A quadcopter's rigid propeller must stop at one angle, without power, so that the drone fits through an opening. This part carries two 6 × 3 mm disc magnets round with the propeller; a fixed magnet below attracts them.

Heights are from the motor's mounting plane, angles from the line of the blades, anticlockwise from above.
- Motor bell: 57 mm in diameter from 6 to 22 mm up, then sloping in to a flat top, 49 mm across, at 24 mm. A boss 18 mm in diameter carries the propeller at 27 mm.
- Propeller hub: 24 mm wide across two flats 30 mm long, 12 mm high.
- Fixed magnet: at 33.5 mm radius, its top 5 mm up. The moving magnets pass 1 mm above it, at 69.5° and 249.5°.
- The angle must hold within 0.5°.
- Speed: 5,000 rpm.
- Needed: 40 a year.

The angle has to come from the propeller itself, because the round bell gives no reference. Two cheeks, 28 mm long and 24.1 mm apart, therefore take the hub's flats between them. Their 0.1 mm of play allows 0.1 / 28 rad, or 0.2°. Sintering alone misses this: it holds about ±0.3 mm, so a gap sintered at 24.1 mm may bind on the hub, or leave 0.4 mm of play and 0.8°. Magnet pockets sintered at 6.1 mm may likewise bind, or let a magnet sit 0.2 mm aside, which adds 0.3°. The ring is therefore sintered with a gap of 23 mm and pockets of 5 mm, which leaves 0.55 mm a side to mill. After sintering, the pockets are milled to 6.1 mm, centred on the band's bore, and then the gap to 24.1 ± 0.05 mm with the ring located on close-fitting pins in the pockets. In the program, `ring_part` is the shape to sinter and `result` the milled ring. The hub's play then allows 0.3° at most and the magnet's 0.05 / 33.5 rad, or 0.1°: 0.4° together.

Two straps 8 mm wide run from the cheeks over the bell's shoulder and down its side to a band 2 mm thick. The band has 0.1 mm of clearance round the bell for adhesive. Sintering can make that 0.25 mm, or leave the band too tight to go on, and the cheeks don't hold the ring along the blades: 0.25 mm aside would add 0.4°. A tight bore is therefore opened to 57.2 mm before the pockets are milled, and shims of equal thickness centre the ring on the bell within 0.05 mm while the adhesive sets. That adds 0.08°, which makes 0.47° in all. The magnets sit in pockets open only downward. At 5,000 rpm a 0.64 g magnet at 33.5 mm pulls outward with about 6 N, and the 1.45 mm of wall round the pocket takes that, not the glue. With the magnets opposite each other, the ring stays balanced.

An 18.4 mm hole lets the motor's boss through, so the propeller still seats on metal. Sintered PA12 is light and makes the thin band, straps and cheeks in one piece.

CAD program (build123d, mm):

```python
"""Index ring far right. Its origin is on the motor's axis, 6 mm above the mounting plane; the blades lie along x."""

import math
from build123d import *

POD_TOP = 100
ROTOR_D = 57
ROTOR_H = 27
PROP_HUB = (52, 24, 12)
PROP_PARKED = 24.5
INDEX_MAGNET = (6, 3)
INDEX_R = 33.5
INDEX_Z = POD_TOP + 6
INDEX_CHEEK, INDEX_SPOKE, INDEX_PLAY = (28, 3, 9), 8, 0.1  # two cheeks key each ring to the flats of its propeller's hub
INDEX_MILL = 0.55  # left by sintering on each side of the gap and the pockets, and milled off
V = Vector
X, Y, Z = V(1, 0, 0), V(0, 1, 0), V(0, 0, 1)
UP = (Align.CENTER, Align.CENTER, Align.MIN)


def at(origin, x=X, z=Z):
    return Plane(Vector(origin), x_dir=Vector(x), z_dir=Vector(z)).location


def facing(origin, z):
    """A place whose z is given, for round things."""
    return at(origin, Y if abs(Vector(z).X) > 0.9 else X - Vector(z) * Vector(z).X, z)


def slab(xs, ys, zs, mode=Mode.ADD):
    """A block between limits."""
    with Locations((min(xs), min(ys), min(zs))):
        Box(*(abs(b - a) for a, b in (xs, ys, zs)), align=Align.MIN, mode=mode)


def rod(start, end, d, mode=Mode.ADD):
    """A cylinder from point to point."""
    run = Vector(end) - Vector(start)
    with Locations(facing(start, run.normalized())):
        Cylinder(d / 2, run.length, align=UP, mode=mode)


def outline(points, radius=0):
    with BuildSketch() as sketch:
        with BuildLine():
            Polyline(*points, close=True)
        make_face()
        if radius:
            fillet(sketch.vertices(), radius)
    return sketch.sketch


def spin(points, mode=Mode.ADD):
    """Revolves a profile of (radius, z) about z."""
    revolve(Plane.XZ * outline(points), Axis.Z, mode=mode)


def along_x(section, start, end, mode=Mode.ADD):
    """Extrudes a section drawn in (y, z)."""
    extrude(Plane.YZ.offset(start) * section, end - start, dir=X, mode=mode)


def along_z(section, start, end, mode=Mode.ADD):
    extrude(Plane.XY.offset(start) * section, end - start, dir=Z, mode=mode)


s = 1
e = 1

(d, high), (long, thick, cheek) = INDEX_MAGNET, INDEX_CHEEK
r, face, flat = ROTOR_D / 2 + 0.1, POD_TOP + ROTOR_H - 3 - INDEX_Z, (PROP_HUB[1] + INDEX_PLAY) / 2
with BuildPart() as ring_part:  # as sintered
    spin([(r, 0), (r, face - 2), (r - 4, face), (flat, face), (flat, face + 2.5), (r - 3.4, face + 2.5), (r + 2, face - 0.5), (r + 2, 0)])
    slab((-INDEX_SPOKE / 2, INDEX_SPOKE / 2), (-2 * r, 2 * r), (0, 2 * face), Mode.INTERSECT)
    with BuildSketch() as band:
        Circle(r + 2)
        with PolarLocations(INDEX_R, 2, start_angle=math.degrees(math.atan2(e, s)) + s * PROP_PARKED) as seats:
            Circle(d / 2 + 1.5)
        Circle(r, mode=Mode.SUBTRACT)
    along_z(band.sketch, 0, high + 2)
    with Locations(*seats.locations):
        Cylinder(d / 2 + 0.05 - INDEX_MILL, high, align=UP, mode=Mode.SUBTRACT)
    half = [(flat + thick, face), (flat + thick, face + cheek), (flat + 1, face + cheek), (flat - INDEX_MILL, face + cheek - 1 - INDEX_MILL), (flat - INDEX_MILL, face + 2.5)]
    along_x(outline(half + [(-y, z) for y, z in half[::-1]]), -long / 2, long / 2)
    rod((0, 0, face), (0, 0, face + cheek), 18.4, Mode.SUBTRACT)

with BuildPart() as milled:  # first the pockets, then the gap, located from them
    add(ring_part.part)
    with Locations(*seats.locations):
        Cylinder(d / 2 + 0.05, high, align=UP, mode=Mode.SUBTRACT)
    slab((-long, long), (-flat, flat), (face + 2.5, face + cheek), Mode.SUBTRACT)

result = milled.part
```
